Please design the plate that ties a robot's stand to a concrete floor. Datum is the robot's upright axis, x forward. Four legs, 80 mm square, stand on the plate at x = -280 and 200, y = ±264. Between them stand 6 mm webs, whose outer faces lie at x = -299 and 219 and at y = ±283. All of these stay on for good.

The site will set M20 anchors wherever you ask, but a fitter needs a spanner on each. The robot weighs 796 kg with its stand, and can pull with 7,800 N m in any upright plane and 4,900 N m about the axis. Its hand works 2,050 mm out, and should move by less than 0.1 mm through bending of this plate. The stand may cover 900 x 900 mm. The floor is wet with coolant. We need 1,500 a year.

The weight alone can't hold 7,800 N m, so the anchors must. I make the plate 800 x 800 mm, centred on the legs, with eight 26 mm holes 45 mm in from its edges. The nearest web is 72 mm from a hole's centre, which leaves room for a spanner.

When the robot pulls forward, the plate bears on the floor under its front web and three anchors hold 614 mm behind that: 7,800 / 0.614 / 3 = 4.2 kN each. Over the 96 mm from anchor to web, a 200 mm wide strip of 25 mm plate bends by about 0.023 mm, or 0.08 mm at the hand. At 12 mm thick it would be nearly 0.7 mm, so stiffness sets the thickness.

The material is S235, which welds easily. The outline and anchor holes are laser-cut, with 30 mm corner radii. Four drilled 8 mm holes hold the plate down while its edges are broken. They lie under the hollow legs, out of sight. Paint follows after welding.

The model, in FreeCAD:

```python
"""Floor plate."""

import FreeCAD as App
import Part
from FreeCAD import Vector


def grid(us, vs):
    return [(u, v) for u in us for v in vs]


def holes(spots, d):
    return [Part.makeCylinder(d / 2, PLATE + 2, Vector(u, v, -1)) for u, v in spots]


PLATE = 25
FLOOR_PLATE = (-440, 360, -400, 400, 30)
ANCHORS, ANCHOR_HOLE = [s for s in grid((-395, -40, 315), (-355, 0, 355)) if s != (-40, 0)], 26  # for the site's eight M20 anchors, without which the robot tips
LEG_XS, LEG_YS = (-280, 200), (-264, 264)
LEGS = grid(LEG_XS, LEG_YS)
HOLD_DOWN = 8  # the holes inside the legs also hold the plate while its edges are broken

u0, u1, v0, v1, radius = FLOOR_PLATE
plate = Part.makeBox(u1 - u0, v1 - v0, PLATE, Vector(u0, v0, 0))
corners = [e for e in plate.Edges if e.BoundBox.ZLength > PLATE / 2]
plate = plate.makeFillet(radius, corners)

result = plate.cut(holes(ANCHORS, ANCHOR_HOLE) + holes(LEGS, HOLD_DOWN))
Part.show(result)
```
